Between the two wheels on each side of a pool robot, the inside of the track lies open. This plate closes the gap and carries the guide that supports the track's upper run.

Datum: midway between the axles on the hull's side; X along the robot, Y up, Z outward.

- Hull: two hollow posts with 4.3 mm holes, at X 0, Y 14 and Y −48, ending at Z 18.
- Track guide: its mounting face is at Z 29, with 3.8 mm holes at X ±28, Y 63. It brings 4 N downward.
- Track: moves past up to Z 38.8. Its upper run stays above Y 83. The teeth of its lower run reach up to Y −72.5 on a flat floor, and higher over a bump, as nothing holds that run down between the wheels.
- Wheel covers: radius 80 mm about X ±105, turning, with faces at Z 45. The plate must not stand out past them.
- Pool floor: Y −91.5; keep 10 mm off it.
- The outside must show which way is up.
- Knocks from steps; pool water; 40,000 a year.

The plate carries little but gets knocked, so I choose tough ABS, moulded with all its bosses on one side.

Its outline follows from the wheels. Two arcs of 82 mm radius leave 2 mm round the covers, and a 132 × 153 mm rectangle closes the rest. The back lies at Z 39.4, 0.6 mm clear of the track, and the face at Z 43, so the covers meet an obstacle first. The edges along the wheels are bevelled.

In so thin a space, stiffness has to come from folds. The wall is 2.2 mm thick and dips 3 mm in two long recesses. A lip 5 mm deep stiffens the free upper edge.

The lower recess is the shorter one, because of the track. Behind it the wall reaches Z 37.8, 1 mm inside the track's outer edge. If it ran to Y −69.5, to match the upper one, that wall would end only 1.7 mm above the lower run's teeth, and they would catch on it when a bump lifts the track. So it ends at Y −55, which leaves the teeth 16 mm. Below it the wall is flat, and has only its rim, 3.6 mm deep, to stiffen it.

Two posts reach in to the hull's at Z 18, and two shorter ones to the guide at Z 29. All have blind pilots for 3.5 mm thread-forming screws driven from the inside, so no screw shows. A raised arrow in the upper recess points up.

The model, in build123d:

```python
"""Side plate."""

import math
from build123d import *

UP, DOWN = (0, 0, 1), (0, 0, -1)
DRAFT = 1.0
COVE, ROOT = 1.5, 0.8  # radii of the inside corners between walls and at the roots of ribs
PILOT = 2.8
BOSS_D = 8.0
AXLE_Y = 105.0
TRACK_OUT = 38.8
COVER_R = 80.0
PLATE_FACE, PLATE_H, PLATE_W, PLATE_WALL, PLATE_BEVEL = 43.0, 153.0, 132.0, 2.2, 2.6
PLATE_POSTS, POST_END = (-48.0, 14.0), 18.0
GUIDE_SCREWS = [(-28, 63), (28, 63)]
GUIDE_WEB = (26.0, 29.0)


def tan(degrees):
    return math.tan(math.radians(degrees))


def outline(points):
    """A flat face through corners, with its normal up."""
    face = Face(Wire.make_polygon(points))
    return face if face.normal_at().Z > 0 else Face(Wire.make_polygon(points[::-1]))


def grown(face, by):
    return Face(face.outer_wire().offset_2d(by, kind=Kind.INTERSECTION)) if by else face


def prism(face, root, tip, draft=DRAFT):
    """The face, drawn from height root to height tip; it narrows on the way."""
    way = Vector(0, 0, abs(tip - root))
    solid = Solid.extrude_taper(face, way, draft) if draft else Solid.extrude(face, way)
    return Pos(0, 0, root) * (solid if tip > root else solid.mirror(Plane.XY))


def rib(xs, ys, root, tip, draft=0.6):
    (x0, x1), (y0, y1) = sorted(xs), sorted(ys)
    return prism(outline([(x0, y0), (x1, y0), (x1, y1), (x0, y1)]), root, tip, draft)


def turned(profile, at=(0, 0, 0), axis=UP):
    """A solid of revolution through (radius, height) corners."""
    return Plane(at, z_dir=axis).location * Solid.revolve(Face(Wire.make_polygon([(r, 0, z) for r, z in profile])), 360, Axis.Z)


def peg(at, axis, d, length, draft=0.6):
    return turned([(0, 0), (d / 2, 0), (d / 2 - length * tan(draft), length), (0, length)], at, axis)


def post(at, axis, d, length, draft=0.6):
    """A boss that is d across at its tip, at, and reaches back against the axis."""
    return peg(at, -Vector(axis), d, length, -draft)


def bore(at, axis, d, depth, lead=0.4, draft=0.0):
    """A hole with a lead-in."""
    return turned([(0, 0), (d / 2 + lead, 0), (d / 2, lead), (d / 2 - depth * tan(draft), depth), (0, depth)], at, axis)


def pilot(at, axis, depth, d=PILOT):
    return bore(at, axis, d + 0.1, depth, draft=0.6)


def at_height(edges, z):
    return edges.filter_by_position(Axis.Z, z - 0.01, z + 0.01)


def mirrored(half):
    return half + [(-x, y) for x, y in half[::-1] if x]


def plate_outline(inset):
    h, w = PLATE_H / 2 - inset, PLATE_W / 2 - inset
    with BuildSketch() as sketch:
        Rectangle(2 * w, 2 * h)
        with Locations((-AXLE_Y, 0), (AXLE_Y, 0)):
            Circle(COVER_R + 2 + inset, mode=Mode.SUBTRACT)
    return sketch.face()


def plate_pockets(grow):
    # The lower one ends well above the track's teeth, which a bump can lift
    coffins = [[(6.5, -3), (16.5, -35.5), (7, -55)], [(6.5, 3), (16.5, 50), (7, 69.5)]]
    return [prism(grown(outline(mirrored(coffin)), grow), PLATE_FACE, PLATE_FACE - 3 - grow, 12) for coffin in coffins]


def plate_hollow(back):
    with BuildPart() as hollow:
        with BuildSketch(Plane.XY.offset(back)) as plan:
            add(plate_outline(PLATE_WALL + 1.1))
            fillet(plan.vertices(), COVE)
        extrude(amount=PLATE_FACE - PLATE_WALL - back, taper=2)
        fillet(hollow.edges().group_by(Axis.Z)[-1], PLATE_WALL / 2)
    return hollow.part


back, top = TRACK_OUT + 0.6, PLATE_H / 2
with BuildPart() as plate:
    add(prism(plate_outline(0), back, PLATE_FACE, 2))
    # A bevel along each wheel, and a rounded upper edge
    flare = [(0, PLATE_FACE - PLATE_BEVEL), (COVER_R + 2, PLATE_FACE - PLATE_BEVEL), (COVER_R + 3 + PLATE_BEVEL, PLATE_FACE + 1), (0, PLATE_FACE + 1)]
    fillet(plate.edges().group_by(Axis.Z)[-1].sort_by(Axis.Y)[-1], PLATE_BEVEL)
    add([turned(flare, (k * AXLE_Y, 0, 0)) for k in (-1, 1)], mode=Mode.SUBTRACT)
    add(plate_hollow(back), mode=Mode.SUBTRACT)
    add(plate_pockets(PLATE_WALL))
    fillet(at_height(plate.edges(Select.NEW), PLATE_FACE - PLATE_WALL).filter_by(lambda e: e.length > 20), ROOT)
    add(rib((-PLATE_W / 2, PLATE_W / 2), (top - 2.4, top), back, back - 5))
    fillet([e for e in at_height(plate.edges(), back) if abs(e.center().Y - top + 2.4) < 0.01], ROOT)
    add(plate_pockets(0), mode=Mode.SUBTRACT)
    # The arrow that says which way is up
    add(prism(outline(mirrored([(0.5, 24), (0.5, 50), (2.6, 43), (3.6, 43.3), (0, 55)])), PLATE_FACE - 3.1, PLATE_FACE - 2.6, 0))
    seats = [(0, z, POST_END, PLATE_FACE - 4.5) for z in PLATE_POSTS] + [(x, y, GUIDE_WEB[1], PLATE_FACE - 1.5) for x, y in GUIDE_SCREWS]
    add([post((x, y, z), DOWN, BOSS_D - 0.5, root - z) for x, y, z, root in seats])
    add([pilot((x, y, z), UP, root - z - 0.5) for x, y, z, root in seats], mode=Mode.SUBTRACT)

result = plate.part
```
